- Closes a wheel hub full of gear oil, brings the gearbox's torque to it, and carries the wheel's outer end.
- Datum: the hub's seating face, z outward.
- Hub: bore 185 inward, a bearing from z = -20; recess 220 wide and 16 deep outward; twelve M8 on 202.
- Gearbox output carrier: back face at z = -4.8, rim 99.9; three M10 threads at radius 40; between them three pins of 12 at radius 32.73, standing out 8.
- Inside, a fixed axle of 130 with a circlip, 148 across, ends at z = -9.
- Outer bearing 60 × 110 × 22, at z = 14 to 36, loaded with 11 kN.
- Oil is drained and levelled through two openings of 18 in the fork, 82 from the axis, 75° apart.
- Torque: 707 N m at the peak.
- 300 a year.

Three jobs meet in one turned piece of C45: a flange for the hub, a floor for the carrier and a stub for the bearing. In one piece, they need no joints between them.

The flange is 218 × 12 mm and sits inside the hub's recess. The hollow spigot behind it clears the axle and carries an O-ring. The stub is short: 11 kN at 11 mm from its shoulder bends the 60 mm section with only 6 MPa.

The carrier's pins enter reamed holes. If they took all the torque, each would see 7.2 kN, or 64 MPa of shear. Three M10 screws clamp the joint. The outer bearing lies only 2 mm above their heads, so these are sunk flush, 11.5 mm deep, each on a bonded seal that keeps the oil in. The floor is 16.8 mm thick to leave 5.3 under them.

Two holes on a 158 mm circle take the oil plugs.

The part in FreeCAD (millimetres):

```python
"""Hub cover. Takes the torque from the output carrier to the hub; its stub runs in the outer bearing.
z = 0 is the spigot's inner end, 18 inward of the hub's seating face."""

import FreeCAD as App
import Part
from FreeCAD import Vector
from math import cos, radians, sin

wheel_w = 176


def polar(radius, angle):
    return radius * cos(radians(angle)), radius * sin(radians(angle))


def circle_of(pcd, count, start=0):
    return [polar(pcd / 2, start + 360 * k / count) for k in range(count)]


clearance_of = {4: 4.5, 5: 5.5, 6: 6.6, 8: 9, 10: 11, 12: 13.5}
lead_in, edge_break = 1, 0.5
hub_bearing = (130, 180, 24)  # 61926
bearing_b_x = 28
hub_clip_x = bearing_b_x + hub_bearing[2]
stage2_x = 32
stage2_face = 40
orbit2 = 32.73  # radius of the carrier's pins
planet_angles, post_angles = (0, 120, 240), (60, 180, 300)
thrust_washer, end_float = (16.1, 29, 1), 0.4  # AS 1629
window2 = stage2_face + 2 * thrust_washer[2] + end_float
floor_t = 14
carrier2_d = 100
drive_holes = [polar(40, angle) for angle in post_angles]  # M10, hub cover to output carrier
carrier2_x = stage2_x - window2 / 2
pin_end_d = 12
pin_mouth_d = 13.4
pin_slip = 0.03
oring_groove_w = 4
oring_groove_depth = 2.3
hub_bore = 170
hub_mouth_d = 185
cover_d = 218
cover_t = 12
cover_sink = 16
cover_pcd = 202
cover_screws = 12
cover_holes = circle_of(cover_pcd, cover_screws)
cover_x = hub_clip_x + 2
cover_spigot_l = wheel_w / 2 - cover_sink - cover_x
cover_back = cover_spigot_l + cover_t
cover_seat_z, cover_recess, cover_play = carrier2_x + window2 + floor_t - cover_x, 2, 0.08
cover_oring_z, cover_pin_depth, cover_head_d, cover_head_depth = 9, 10, 18, 11.5
oil_pcd = 158
plug_d = 10
oil_holes = circle_of(oil_pcd, 2, 90)
far_bearing, stub_shoulder_d, stub_shoulder_l = (60, 110, 22), 70, 2  # 6212


def chamfered(corners):
    """A closed run of corners (diameter, z) or (diameter, z, chamfer), as points in the XZ plane."""
    points = []
    for k, (d, z, *size) in enumerate(corners):
        here = Vector(d / 2, 0, z)
        beside = [Vector(corner[0] / 2, 0, corner[1]) for corner in (corners[k - 1], corners[(k + 1) % len(corners)])]
        points += [here + (other - here).normalize() * size[0] for other in beside] if size else [here]
    return points


def turned(outside, inside):
    """A turned piece, from its outside and its bore, both with z rising."""
    points = chamfered(outside + inside[::-1])
    section = Part.Face(Part.makePolygon(points + points[:1]))
    return section.revolve(Vector(0, 0, 0), Vector(0, 0, 1), 360)


def band(bore, outside, z, width):
    """A plain ring or a groove."""
    return turned([(outside, z), (outside, z + width)], [(bore, z), (bore, z + width)])


def pin_holes(orbit, z, d, depth):
    """Three reamed holes that rise from the height z, each with a lead-in."""
    holes = []
    for angle in planet_angles:
        foot = Vector(*polar(orbit, angle), z)
        holes.append(Part.makeCylinder(d / 2, depth, foot))
        holes.append(Part.makeCone(pin_mouth_d / 2, pin_mouth_d / 2 - 1, 1, foot))
    return holes


cover_spigot_d, stub_d = hub_mouth_d - cover_play, far_bearing[0] + 0.02  # k6
cover_groove_d = hub_mouth_d - 2 * oring_groove_depth
cover_l = cover_back + stub_shoulder_l + far_bearing[2]
cover_outside = [(cover_spigot_d, 0, lead_in), (cover_spigot_d, cover_spigot_l), (cover_d, cover_spigot_l, edge_break),
                 (cover_d, cover_back, lead_in), (stub_shoulder_d, cover_back), (stub_shoulder_d, cover_back + stub_shoulder_l),
                 (stub_d, cover_back + stub_shoulder_l), (stub_d, cover_l, lead_in)]
cover_inside = [(hub_bore, 0, edge_break), (hub_bore, cover_seat_z - cover_recess), (carrier2_d, cover_seat_z - cover_recess, edge_break),
                (carrier2_d, cover_seat_z), (0, cover_seat_z), (0, cover_l)]

cover = turned(cover_outside, cover_inside)
cover = cover.cut(band(cover_groove_d, cover_d, cover_oring_z, oring_groove_w))

holes = [Part.makeCylinder(clearance_of[8] / 2, cover_t, Vector(x, y, cover_spigot_l)) for x, y in cover_holes]
for x, y in drive_holes:
    holes.append(Part.makeCylinder(clearance_of[10] / 2, cover_back, Vector(x, y, 0)))
    # the head's pocket also cuts into the stub's shoulder
    holes.append(Part.makeCylinder(cover_head_d / 2, cover_l, Vector(x, y, cover_back - cover_head_depth)))
holes += [Part.makeCylinder(plug_d / 2, cover_l, Vector(x, y, 0)) for x, y in oil_holes]
holes += pin_holes(orbit2, cover_seat_z, pin_end_d + pin_slip, cover_pin_depth)
for hole in holes:
    cover = cover.cut(hole)

result = cover.removeSplitter()
Part.show(result)
```
